The first gear of a small servo gearbox sits on the motor's shaft and drives a larger wheel. Heights are from the motor's face.
- Motor shaft: 3.175 mm, knurled, ending at 13.5. Its rear end can be supported during fitting.
- Driven wheel: 41 teeth, module 0.5, 20 degrees, profile shift -0.25, on an axis 13.75 mm away. Its teeth lie from 10.7 to 13.3, and it may float up by 0.3.
- The ceiling is at 14.2.
- Reduction 2.93:1.
- Torque 0.34 N m at stall; up to 9,000 rpm, both ways, in grease.
- 4,000 a year.

Ratio and centre distance fix 14 teeth of module 0.5. That few would be undercut, so the profile is shifted out by 0.25, which matches the wheel's -0.25.

The pinion is pressed on: a 3.15 bore over the 3.175 knurl, with a 0.3 lead at both ends so it can go on either way round. The wheel needs only 2.6 mm of tooth. I make the pinion 5 long, so that it grips more of the shaft and covers the wheel as far as 13.5, flush with the shaft's end. A flat punch then sets its height.

At the tooth roots the ring is (6.0 - 3.15) / 2 = 1.4 mm thick and stretched by the press. A brittle hardened case is unwelcome there. The tooth force is only 0.34 / 0.0035 = 97 N, so I hob it from 42CrMo4 bar that is already quenched and tempered, with no heat treatment afterwards.

The part in build123d (millimetres):

```python
"""Motor pinion. Pressed on the motor's knurled shaft. z = 0 is its lower end, 8.5 above the motor's face"""

import math
from build123d import *

def polar(centre, radius, degrees):
    return centre[0] + radius * math.cos(math.radians(degrees)), centre[1] + radius * math.sin(math.radians(degrees))


LEAD_IN = 0.3
MODULE = {1: 0.5, 2: 0.6, 3: 0.8, 4: 1.0}
PINION_TEETH = {1: 14, 2: 12, 3: 12, 4: 12}
SHIFT = {1: 0.25, 2: 0.35, 3: 0.35, 4: 0.35}  # the pinion's; its wheel has the same, negative
PRESSURE_ANGLE, BACKLASH = 20, 0.05
PINION_W = {0: 5, 1: 4, 2: 4.6, 3: 6.6}
MOTOR_PINION_BORE = 3.15


def hole(at, d, mouth, end, lead=LEAD_IN):
    """The room of a hole along z, with a lead-in at its mouth."""
    way = math.copysign(1, end - mouth)
    with BuildPart() as solid:
        with BuildSketch(Plane((*at, 0), (1, 0, 0), (0, -1, 0))):
            with BuildLine():
                Polyline((0, mouth), (d / 2 + lead, mouth), *([(d / 2, mouth + way * lead)] if lead else []), (d / 2, end), (0, end), close=True)
            make_face()
        revolve(axis=Axis((*at, 0), (0, 0, 1)))
    return solid.part


def tip_d(module, teeth, shift):
    return module * (teeth + 2 + 2 * shift)


def gear_outline(module, teeth, shift):
    """Involute teeth with rounded roots; a tooth points along +x."""
    alpha, pitch = math.radians(PRESSURE_ANGLE), module * teeth / 2
    base, tip, root = pitch * math.cos(alpha), tip_d(module, teeth, shift) / 2, pitch + module * (shift - 1.25)
    start = max(base * 1.001, root + 0.35 * module)
    involute = lambda angle: math.tan(angle) - angle
    thick = module * (math.pi / 2 + 2 * shift * math.tan(alpha)) - BACKLASH
    half = lambda r: math.degrees(thick / (2 * pitch) + involute(alpha) - involute(math.acos(base / r)))
    radii = [start + (tip - start) * t for t in (0, 0.15, 0.4, 0.7, 1)]
    step = 360 / teeth
    with BuildSketch() as outline:
        with BuildLine():
            for k in range(teeth):
                rising, falling = ([polar((0, 0), r, k * step + side * half(r)) for r in radii] for side in (-1, 1))
                Spline(*rising)
                ThreePointArc(rising[-1], polar((0, 0), tip, k * step), falling[-1])
                Spline(*falling)
                ThreePointArc(falling[0], polar((0, 0), root, (k + 0.5) * step), polar((0, 0), start, (k + 1) * step - half(start)))
        make_face()
    return outline.sketch


teeth = gear_outline(MODULE[1], PINION_TEETH[1], SHIFT[1])
mouths = [hole((0, 0), MOTOR_PINION_BORE, 0, PINION_W[0]), hole((0, 0), MOTOR_PINION_BORE, PINION_W[0], 0)]
with BuildPart() as gear:
    extrude(teeth, PINION_W[0], dir=(0, 0, 1))
    add(mouths, mode=Mode.SUBTRACT)

result = gear.part
```
